- Backbone of a rubber bumper at the end of a mobile robot; the rubber is bonded to it.
- It lies on the outside of a 2 mm aluminium shell. Datum: the shell's flat end face and its middle.
- At 162 mm each side the shell turns back by 30°.
- Screws come from inside: three M4 at 0 and ±80 mm, through the frame's end wall, which backs the shell to 132 mm each side, and one M4 through the shell alone on each angled face, 45.7 mm past the turn.
- The rubber is 20 mm high and 22 mm deep, and runs 68 mm past the turn. It must hide the part.
- A contact strip, 8 mm high, lies along the front; its 3 mm lead passes inward at 45 mm, through a 4.9 mm bush that reaches 2 mm into the part.
- Pushes of up to 1,350 N, and tugs when the bumper catches.
- Wet, salted ground. 300 a year.

Up to 132 mm each side, a push goes straight through the bar into the shell and the wall behind it, so there the bar isn't sized as a beam. It has to give the screws something to pull on and the rubber a stiff, true face to bond to.

The last 30 mm of the flat and the angled ends have only the shell behind them. The end screw is 72 mm from the wall's edge, and over that lever the bar's section (32 mm³) yields at 32 × 235 / 72 = 104 N. So the bar can't bear the 1,350 N there: the 2 mm shell has to, and no sum here shows that it does. Before the bars are made, push a corner of a trial shell, with its bumper on, to 1,350 N; if it stays bent, the frame needs a backing behind the angled faces.

A strip of S235, 4 mm thick, gives M4 more than five turns of thread, so no nuts are buried in the rubber. At 12 mm high it leaves about 4 mm of rubber above and below, which hides it.

It is laser cut and bent by 30° at two knees, to lie on the shell's three faces. The angled ends run about 60 mm past the knees: far enough for the end screws, and short of the rubber's tips, which stay soft. The holes are drilled and tapped after bending, so that they match the shell. A 6 mm hole lets the contact strip's lead through. Zinc plating protects the edges.

The part in FreeCAD (millimetres):

```python
"""Bumper bar. The origin is the robot's middle at ground level, with x along the end face, y outward and z up:
the shell's flat end face is at y = 388, and the bar's mid-height at z = 147."""

import math

import FreeCAD as App
import Part
from FreeCAD import Vector

CORNER = 30  # angle of the cut corners to the ends
SHELL = (239, 388, 417, 30)
SHELL_FOOT_Z = 137
BUMPER_H = 20
BUMPER_END = 14
BUMPER_BAR = (4, 12)
BUMPER_Z, BUMPER_SCREW_X, BUMPER_SCREW_U = SHELL_FOOT_Z + BUMPER_H / 2, (-80, 0, 80), -8
STRIP_LEAD_X = 45
SIDES = (-1, 1)


def holes(shape, starts, way, diameter, depth):
    return shape.cut([Part.makeCylinder(diameter / 2, depth, Vector(*start), Vector(*way)) for start in starts])


FORE = (0, 1, 0)
SIN, COS = math.sin(math.radians(CORNER)), math.cos(math.radians(CORNER))


def corner_point(distance, u):
    """A place at the front right corner: distance from the middle square to the cut, and u along it toward the side."""
    return distance * SIN + u * COS, distance * COS - u * SIN


def end_corner(shape, inset=0.0):
    """The end of the front right cut of a plan outline that is at the end face."""
    _, length, distance, _ = (size - inset for size in shape)
    return (distance - length * COS) / SIN, length


def fillet_bends(shape, corner, radius):
    """Round the upright edges at a corner of the plan and at its mirror image."""
    middles = [Vector(s * corner[0], corner[1], BUMPER_Z) for s in SIDES]
    edges = [e for e in shape.Edges if any((e.CenterOfMass - m).Length < 0.01 for m in middles)]
    return shape.makeFillet(radius, edges)


def bumper_strip(thickness, height, end_u, radius):
    """A strip on the outside of the end shell, with its two angled returns; radius is inside the bends."""
    near, far = end_corner(SHELL), end_corner(SHELL, -thickness)
    near_tip, far_tip = corner_point(SHELL[2], end_u), corner_point(SHELL[2] + thickness, end_u)
    right = [near, near_tip, far_tip, far]
    points = right + [(-x, y) for x, y in reversed(right)]
    z = BUMPER_Z - height / 2
    plan = Part.makePolygon([Vector(x, y, z) for x, y in [*points, points[0]]])
    strip = Part.Face(plan).extrude(Vector(0, 0, height))
    strip = fillet_bends(strip, near, radius)
    return fillet_bends(strip, far, radius + thickness)


bar = bumper_strip(BUMPER_BAR[0], BUMPER_BAR[1], BUMPER_END - 8, BUMPER_BAR[0])
bar = holes(bar, [(x, SHELL[1], BUMPER_Z) for x in BUMPER_SCREW_X], FORE, 4, BUMPER_BAR[0])
bar = holes(bar, [(STRIP_LEAD_X, SHELL[1], BUMPER_Z)], FORE, 6, BUMPER_BAR[0])
x, y = corner_point(SHELL[2], BUMPER_SCREW_U)
for s in SIDES:
    bar = holes(bar, [(s * x, y, BUMPER_Z)], (s * SIN, COS, 0), 4, BUMPER_BAR[0])

result = bar
Part.show(result)
```
